The carriage plate sticks out sideways from its central cheeks and needs a stiffener on each side: two per machine, 24 a year. Use the plate's front face and the machine's centreline as datum. The cheek's outer face is 225 mm from the centreline, and at this level the cheek reaches 313 mm forward. An end plate stands at 790 mm and reaches 37 mm forward. All three are welded to your part.

A guide block behind the plate, 690 mm out, pulls with up to 15 kN. On the right-hand side your part also backs up a gearbox. An M10 jack screw 470 mm out and 18 mm in front of the plate presses on the gearbox's flange, 17 mm away, with about 3 kN. One piece should suit both sides.

Seen from the cheek, this is a cantilever: 15 kN at 465 mm makes 7.0 kN·m at the root and almost nothing at the end plate. So the rib is a tapered plate, 307 mm deep along the cheek and 30 mm at the end plate, inside the reach of both.

I cut it from 12.7 mm S355. The corner between plate and cheek is clipped by 15 mm to clear the weld there, which leaves 292 mm of depth. The section modulus is then 12.7 x 292² / 6 = 180,000 mm³ and the stress 39 MPa. It rises to about 53 MPa further out, at the jack screw's thread, even if the rib carries the block alone.

An M10 thread runs through the full thickness for the jack screw. The rib is flat, so the same piece turned over fits the left side, where the thread stays empty.

The model, in CadQuery:

```python
"""Lower rib. x is measured from the machine's centreline. y = 0 is the axis of the machine's mast, and y grows toward the plate, whose front face is at PLATE_FRONT = 201.88."""

import cadquery as cq

T10 = 9.53
T13 = 12.7
T19 = 19.05
SEAT_STOCK = 0.5
STRIP_T, PAD_T = (t - SEAT_STOCK for t in (T19, T10))
JACK_HEIGHT = 18
BLOCK_H = 60
MAST_FACE = 228.6 / 2
LIFT_BASE = MAST_FACE + STRIP_T
PLATE_FRONT = LIFT_BASE + BLOCK_H + PAD_T
TRAVEL_PINION_X = 470
CARRIAGE_HALF = 790
CHEEK_X = 225
LOWER_RIB_HOLES = [(TRAVEL_PINION_X, PLATE_FRONT - JACK_HEIGHT)]  # tapped M10, for the travel gearbox's jack screw


def rib_corners(front):
    return [(CHEEK_X, front), (CARRIAGE_HALF, PLATE_FRONT - 30), (CARRIAGE_HALF, PLATE_FRONT), (CHEEK_X + 15, PLATE_FRONT), (CHEEK_X, PLATE_FRONT - 15)]


corners = rib_corners(-105)
thick = T13

result = (
    cq.Workplane("XY")
    .polyline(corners)
    .close()
    .extrude(thick)
    .faces(">Z")
    .workplane(origin=(0, 0, thick))
    .pushPoints(LOWER_RIB_HOLES)
    .hole(10)
)
```
